This is the platform of a cradle that tips a 2 kg wafer cassette through 90° toward the operator; its air cylinder gives 7.9 N·m, of which 3.8 is spoken for, and pulls with 165 N on a crank under the middle. From the tilt axis, with the platform level, the cassette's end sits 16 mm up on 2 mm seats, its cross bar 99 mm and its mouth 208 mm toward the tool; hinge bars bear 4 mm up, 78 to 110 mm either side of centre, and their eyes rise to 8 mm within 8 mm of the axis; outside the eyes, cheeks that do not tilt and the damper links take up 102 to 112 mm either side of centre, as far as 24 mm toward the tool. Corner blocks at the mouth need 9 mm of depth below the cassette, a robot blade and a sensor beam at 203 mm need the mouth's middle open, and a sensor hood 118 mm wide fills the first 4 mm beyond the axis when the cradle lies back; 100 a year.

Everything on the cradle meets here, and the cylinder lifts it, so weight counts. Milled from 10 mm aluminium plate it comes to about 0.8 kg. Steel of the same size would add 1.5 kg at 93 mm from the axis, or 1.4 N·m on top of 3.8.

The 10 mm fills the height from the hinge bars to the seats and gives screws from both faces enough thread. The crank's pull bends it little: 165 N × 156 mm / 4 over about 1400 mm³ is 5 MPa.

At the tool side two prongs replace a closed edge, because the beam passes between them; the blade passes above the platform. Their ends are thinned to 3 mm. At full thickness only 2 mm would remain under the cassette for the corner blocks' threads.

In front, the middle is cut back to 33 mm from the axis, which clears the hood, and notches clear the hinge eyes. Outside these the corners are cut back to 26 mm, which clears the cheeks and the links. A 1.2 mm deep pocket takes a steel inlay under the cross bar.

The part in build123d (millimetres):

```python
"""Stage plate."""

import math
from build123d import *

UP = (0, 0, 1)
LEFT = (0, 1, 0)
BACK = (1, 0, 0)
CLEAR = {3: 3.4, 4: 4.5, 5: 5.5, 6: 6.6, 8: 9}  # clearance holes to ISO 273
SUNK_HEAD = 2.24  # a countersunk head's diameter over its thread's
SKIN = 1.2
CASSETTE_FOOT = 110
STAGE_Z = 4
STAGE_TOP = 14
STAGE_HALF = 110
PRONG_X, PRONG_END, PRONG_Y, PRONG_T = 188, 210, 90, 3
SEAT_PLATE_X = (66, 122)
SIDE_BAR_X = (26, 98)
SIDE_BAR_HOLES = [(57, 92), (91, 92)]
KNUCKLE_Y = (89.5, 100.8)
KNUCKLE_HOLE = (19, 95)
KNUCKLE_NOTCH = (10, 89)
FOOT_X = (-17, 24)
FOOT_Y = (62, 108)
FOOT_HOLES = [(6, 85), (17, 85)]
STAGE_EDGE = [(150, 66, 8), (PRONG_X, PRONG_Y, 8), (PRONG_END, PRONG_Y), (PRONG_END, STAGE_HALF), (SIDE_BAR_X[0], STAGE_HALF), (SIDE_BAR_X[0], KNUCKLE_Y[1], 3.5),
              (KNUCKLE_NOTCH[0], KNUCKLE_Y[1]), (*KNUCKLE_NOTCH, 3.5), (0, KNUCKLE_NOTCH[1]), (0, FOOT_Y[0], 2), (33, FOOT_Y[0], 6)]
ARM_X = (FOOT_X[0], 28)
ARM_WEB = 4
PAD_T = 2
PAD_X = ARM_X[0] + ARM_WEB + PAD_T
WAFER_X = PAD_X + CASSETTE_FOOT
CORNER_HOLES = [(193, 95), (201, 102)]
GUIDE_HOLES = [(35, 106), (55, 106)]
HBAR_HOLES = [(60, 72), (83, 72)]
REAR_GUIDE_HOLES = [(51, 19)]
RING_D = 26
RING_SCREWS = 6
SPIGOT_BORE = 10
FLAG_AT = (-24, -9)
FORK_PITCH = 23
CRANK_HOLES = [(43, 18), (59, 18)]
CRADLE_BOND = (8, -70)


def both(pairs, k=1):
    """The pairs, and their mirror images in coordinate k."""
    return [(u * s, v) if k == 0 else (u, v * s) for s in (1, -1) for u, v in pairs]


def grid(middles, du, dv):
    return [(u + a, v + b) for u, v in middles for a in sorted({-du / 2, du / 2}) for b in sorted({-dv / 2, dv / 2})]


def ring(d, count):
    return [(place.position.X, place.position.Y) for place in PolarLocations(d / 2, count)]


def on_z(z, pairs):
    return [(x, y, z) for x, y in pairs]


def facing(point, way, x_dir=None):
    """A place at the point with its z along the way."""
    return Location(Plane(point, x_dir or (LEFT if abs(Vector(way).X) == 1 else BACK), way))


def level(z):
    return Plane.XY.offset(z)


def outline(corners):
    """A sketch of lines through corners (u, v); a corner (u, v, radius) is rounded."""
    points, runs = [Vector(c[:2]) for c in corners], []
    for k, (corner, p) in enumerate(zip(corners, points)):
        if len(corner) == 2:
            runs.append([p])
            continue
        a, b = (points[k - 1] - p).normalized(), (points[(k + 1) % len(points)] - p).normalized()
        half, r = math.radians(a.get_angle(b)) / 2, corner[2]
        runs.append([p + a * (r / math.tan(half)), p + (a + b).normalized() * (r / math.sin(half) - r), p + b * (r / math.tan(half))])
    with BuildSketch() as sketch:
        with BuildLine():
            for run, following in zip(runs, runs[1:] + runs[:1]):
                if len(run) == 3:
                    ThreePointArc(*run)
                if (following[0] - run[-1]).length > 1e-6:
                    Line(run[-1], following[0])
        make_face()
    return sketch.face()


def symmetric(half, k=1):
    """Corners of an outline from one half, which is mirrored in coordinate k."""
    return [*half, *[(-u, v, *r) if k == 0 else (u, -v, *r) for u, v, *r in reversed(half)]]


def block(xs, ys, zs, mode=Mode.ADD):
    with Locations((min(xs), min(ys), min(zs))):
        Box(abs(xs[1] - xs[0]), abs(ys[1] - ys[0]), abs(zs[1] - zs[0]), align=Align.MIN, mode=mode)


def rounds(points, way, d, length, mode=Mode.ADD):
    with Locations(*[facing(p, way) for p in points]):
        Cylinder(d / 2, length, align=(Align.CENTER, Align.CENTER, Align.MIN), mode=mode)


def holes(points, way, d, depth):
    rounds(points, way, d, depth, Mode.SUBTRACT)


def countersinks(points, way, m, depth):
    holes(points, way, CLEAR[m], depth)
    with Locations(*[facing(p, way) for p in points]):
        Cone(SUNK_HEAD * m / 2, m / 2, 0.62 * m, align=(Align.CENTER, Align.CENTER, Align.MIN), mode=Mode.SUBTRACT)


def span(middle, length):
    return middle - length / 2, middle + length / 2


RING_HOLES = [(WAFER_X + x, y) for x, y in ring(RING_D, RING_SCREWS)]

t = STAGE_TOP - STAGE_Z
with BuildPart() as stage:
    extrude(level(STAGE_Z) * outline(symmetric(STAGE_EDGE)), t)
    block((PRONG_X, PRONG_END), span(0, 2 * STAGE_HALF), (STAGE_Z + PRONG_T, STAGE_TOP), Mode.SUBTRACT)
    block(SEAT_PLATE_X, span(0, 2 * STAGE_HALF), (STAGE_TOP - SKIN, STAGE_TOP), Mode.SUBTRACT)
    holes([(WAFER_X, 0, STAGE_Z)], UP, SPIGOT_BORE, t)
    holes(on_z(STAGE_Z, RING_HOLES), UP, CLEAR[3], t)
    holes(on_z(STAGE_Z, both([*FOOT_HOLES, KNUCKLE_HOLE])), UP, CLEAR[4], t)
    holes(on_z(STAGE_Z, both(GUIDE_HOLES + HBAR_HOLES + REAR_GUIDE_HOLES) + grid([(WAFER_X, FLAG_AT[0])], FORK_PITCH, 0) + [CRADLE_BOND]), UP, 3, t)
    holes(on_z(STAGE_Z, both(SIDE_BAR_HOLES + CRANK_HOLES)), UP, 4, t)
    countersinks(on_z(STAGE_Z, both(CORNER_HOLES)), UP, 3, PRONG_T)

result = stage.part
```
